- Lets people at the pool's edge hook a dead underwater robot and draw it in.
- Sits under a drum-shaped aluminium hull, 820 mm outside, with a wall of 7.94 mm that yields at about 110 MPa where it has been welded.
- A stiff ring closes the hull's front end. Behind this ring, 140 mm of shell is free along the drum.
- An arm housing below limits the height to 190 mm from the shell.
- The hook is 25 mm thick and is guided from several metres away, by camera or by eye.
- Pull: 1 kN in any direction, also square to the drum's length.
- Two a year, for borated water.

The thin shell is the weak neighbour, so the foot comes first. A sideways pull of 1 kN at the far end of the opening, 144 mm out, puts 144 N m on the shell. Over a foot of 128 mm, shared by the wall on both sides, that bends the shell to 54 MPa. A foot only as wide as the eye, 66 mm, would give 104 MPa, practically at yield. The foot runs along the drum, up to the stiff front ring.

The opening is a slot 32 mm wide and 112 mm long. It leaves 7 mm of play across the hook, and a long target to aim at.

I cut the piece by laser from 19.05 mm 6061-T6 and weld it on. The two sides of the slot are 17 mm wide, and the same sideways pull bends them to 47 MPa at their root. Radii of 20 mm lead from eye to foot. The whole stands 161 mm out from the shell.

The part in build123d (millimetres):

```python
"""Recovery eye. Its long foot spreads a pull across the eye over the shell, up to the rim."""

from build123d import *

PLATE_19 = 19.05
EYE_W = 66
EYE_SLOT = 32
EYE_L = 128
EYE_NECK = 24
EYE_FOOT = 64


def rounded(*corners):
    """A flat outline through corners (x, y), or (x, y, radius) where they are round."""
    face = Face(Wire.make_polygon([c[:2] for c in corners]))
    for x, y, radius in (c for c in corners if len(c) == 3):
        face = face.fillet_2d(radius, [face.vertices().sort_by_distance((x, y, 0))[0]])
    return face if face.normal_at().Z > 0 else -face


half = EYE_W / 2
with BuildPart() as eye:
    with BuildSketch():
        add(rounded((-EYE_FOOT, 0), (EYE_FOOT, 0), (EYE_FOOT, -8, 4), (half, -EYE_NECK, 20), (half, -EYE_L), (-half, -EYE_L), (-half, -EYE_NECK, 20), (-EYE_FOOT, -8, 4)))
        with Locations((0, -EYE_L)):
            Circle(half)
        SlotCenterPoint((0, -EYE_L / 2 - EYE_NECK), (0, -EYE_L), EYE_SLOT, mode=Mode.SUBTRACT)
    extrude(amount=PLATE_19)

result = eye.part
```
